This part is the rear floor of a power wheelchair and joins its two wheel drives to the front frame; 2,000 are needed a year. From the rear axle's middle (x forward, z up), each drive seats at y = ±114.5 with a 47.7 mm pilot on the axle and four M8 screws on a 64 mm square, turned 14° nose down. The front frame's sides stand 234 mm apart and offer a 12 mm pin at (233, -43) and a 12 mm shoulder screw at (100, -24) on each side, to be joined by hand. On the right a pad round the screw stands in to y = -114.55, and the screw draws the floor's side against it. Three 20 mm square tubes with a wall of 2 mm, at (-57, -34), (0, -44) and (57, 24) and turned 10° nose down, are welded across, and a controller needs M4 threads at x = 120 ± 46.5, y = ±64.5, as does a brake resistor at x = 43, y = ±78. On a steep slope the wheels push up with 1.6 kN in all, at y = ±262. It gets wet.

A floor with two upright sides joins all these points, so one laser-cut sheet with two bends does it. S235 bends and welds well, and powder coat keeps rust off. The wheels put 0.8 kN × 100 mm = 80 N·m into each side at the shoulder screw. There the side is about 71 mm high and 4 mm thick, which gives 24 MPa. At the notch in front of the floor it is only 40 mm high, and the pin's 0.6 kN × 57 mm = 34 N·m gives 32 MPa, still far below the 235 MPa at which S235 yields. The wheels also stand 147.5 mm outside the sides, so each puts 0.8 kN × 147.5 mm = 118 N·m across the tray. The three tubes bear that with about 54 MPa if they share it alike. How far it bends the side between the drive's screws and the tubes is not worked out, and a loaded trial must show it. The 4 mm also gives the M4 threads in the floor a full diameter of length.

The tray is 229 mm wide and lies against the pad on the right, so 2.5 mm of room is left on the left for a tray that bends and welds have made too wide. Open slots, 12.4 mm high and flared to 18.4 mm at the mouth, find the pins as the tray is pushed forward. Only the sides run on to the pins; the floor stops at x = 176, and a notch 5 mm wide frees the end of each bend. The holes for the controller and the resistor are tapped after bending.

CAD program (OpenSCAD, mm):

```openscad
// Chassis.

$fn = 96;

MOUNT_Y = 114.5;
DRIVE_BOLT = 32;
DRIVE_BOLT_HOLE = 9;
MOUNT_PILOT = 48;
GUARD_AIM = 76;
CHASSIS_T = 4;                     // steel tray
FLOOR_Z = -62;
FLOOR_X = [-78, 176];
HOOK = [233, -43];
HOOK_D = 12;
KNOB_AT = [100, -24];
KNOB_SHOULDER = 12;
HOOK_FLARE = 3;
CASE_X = 120;
CASE_SCREW = [46.5, 64.5];
RESISTOR_X = 43;
RESISTOR_SCREW_Y = 78;
SCREW_D = 4;                       // threads stand at their major diameter
SIDES = [-1, 1];
eps = 0.1;

function unit(v) = v / norm(v);

// The arc of radius r that rounds the corner between the directions a and b.
function arc(corner, a, b, r) =
    let (half = acos(a * b) / 2,
         centre = corner + unit(a + b) * r / sin(half),
         start = corner + a * r / tan(half) - centre,
         from = atan2(start[1], start[0]),
         sweep = sign(cross(b, a)) * (180 - 2 * half),
         steps = ceil(abs(sweep) * $fn / 360))
    [for (i = [0 : steps]) centre + r * [cos(from + sweep * i / steps), sin(from + sweep * i / steps)]];

// An outline through corners [x, y] or [x, y, radius].
function rounded(points) =
    let (n = len(points), spots = [for (p = points) [p[0], p[1]]])
    [for (k = [0 : n - 1])
        let (here = spots[k],
             a = unit(spots[(k + n - 1) % n] - here),
             b = unit(spots[(k + 1) % n] - here))
        each len(points[k]) > 2 ? arc(here, a, b, points[k][2]) : [here]];

// A bent U with an inside radius of t: half its width, its web's outer face, its flanges' ends, its span along x.
module channel(half, t, web, depth, span) {
    section = [
        [-half, depth], [-half, web, 2 * t], [half, web, 2 * t], [half, depth],
        [half - t, depth], [half - t, web + t, t], [t - half, web + t, t], [t - half, depth]
    ];
    translate([span[0], 0, 0])
        rotate([90, 0, 90])
            linear_extrude(span[1] - span[0])
                polygon(rounded(section));
}

HOOK_SLOT = HOOK_D / 2 + 0.2;
HOOK_FLOOR = HOOK[0] - HOOK_D / 2 - 0.7;
CHASSIS_NOSE = 246;
FLANGE_Z = FLOOR_Z + 2 * CHASSIS_T + 1;

// The side walls reach down into the straight ends of the channel's flanges.
CHASSIS_SIDE = [
    [FLOOR_X[0], FLANGE_Z - 1], [FLOOR_X[1], FLANGE_Z - 1], [FLOOR_X[1], FLANGE_Z],
    [FLOOR_X[1] + 5, FLANGE_Z], [FLOOR_X[1] + 5, FLOOR_Z], [CHASSIS_NOSE, FLOOR_Z, 5],
    [CHASSIS_NOSE, HOOK[1] - HOOK_SLOT - HOOK_FLARE],
    [CHASSIS_NOSE - HOOK_FLARE, HOOK[1] - HOOK_SLOT],
    [HOOK_FLOOR, HOOK[1] - HOOK_SLOT, 6],
    [HOOK_FLOOR, HOOK[1] + HOOK_SLOT, 6],
    [CHASSIS_NOSE - HOOK_FLARE, HOOK[1] + HOOK_SLOT],
    [CHASSIS_NOSE, HOOK[1] + HOOK_SLOT + HOOK_FLARE],
    [CHASSIS_NOSE, -24, 5], [112, -3, 30], [66, 44, 15], [-46, 48, 12], [-62, -22, 20], [FLOOR_X[0], -36, 8]
];

CASE_SCREWS = [for (sx = SIDES, sy = SIDES) [CASE_X + sx * CASE_SCREW[0], sy * CASE_SCREW[1]]];
RESISTOR_SCREWS = [for (s = SIDES) [RESISTOR_X, s * RESISTOR_SCREW_Y]];

module side_profile() {
    difference() {
        polygon(rounded(CHASSIS_SIDE));
        rotate(GUARD_AIM)
            for (sx = SIDES, sy = SIDES)
                translate([sx * DRIVE_BOLT, sy * DRIVE_BOLT])
                    circle(d = DRIVE_BOLT_HOLE);
        circle(d = MOUNT_PILOT);
        translate(KNOB_AT)
            circle(d = KNOB_SHOULDER + 0.4);
    }
}

module tray() {
    inner = MOUNT_Y - CHASSIS_T;
    channel(MOUNT_Y, CHASSIS_T, FLOOR_Z, FLANGE_Z, FLOOR_X);
    for (y = [-inner, MOUNT_Y])
        translate([0, y, 0])
            rotate([90, 0, 0])
                linear_extrude(CHASSIS_T)
                    side_profile();
}

difference() {
    tray();
    for (p = concat(CASE_SCREWS, RESISTOR_SCREWS))
        translate([p[0], p[1], FLOOR_Z - eps])
            cylinder(d = SCREW_D, h = CHASSIS_T + 2 * eps);
}
```
